Friction linings for a hoist motor's brake: one on each side of a steel disc 100 mm across, 6,000 pieces a year. Springs press the disc with 960 N between a cast iron face and a steel plate. Each lining must give about 15 Nm, dry, and stop the motor from 1,700 rpm several times a minute. The disc turns on a splined hub 39 mm across. Bolts with adjusting sleeves stand close round its rim, so nothing may reach beyond the disc.

The brake can be readjusted until both linings together have lost 2 mm; they must still cover the steel then. It runs warm, under a closed cap.

Torque comes cheapest at a large radius, so the lining is a ring at the disc's edge, 100 mm outside and 76 mm inside. Its mean radius is 44 mm. With a friction of 0.36 it gives 960 N × 0.36 × 44 mm = 15 Nm. That friction has to be proved by test.

The ring's area is 3,320 mm², so the pressure is only 0.29 MPa, which keeps wear slow. It is 2 mm thick. When the adjustment is used up, each lining has lost about 1 mm, and 1 mm still covers the steel.

The material is a fibre-filled phenolic compound, which doesn't melt under repeated stops. It is pressed hot from a weighed charge in a simple ring mould. The ring has no holes or grooves: it is bonded over its whole back, and it runs dry.

The model, in CadQuery:

```python
"""Brake lining."""

import cadquery as cq

LINING_T = 2
DISC_D = 100

inside = 76

result = cq.Workplane("XY").circle(DISC_D / 2).circle(inside / 2).extrude(LINING_T)
```
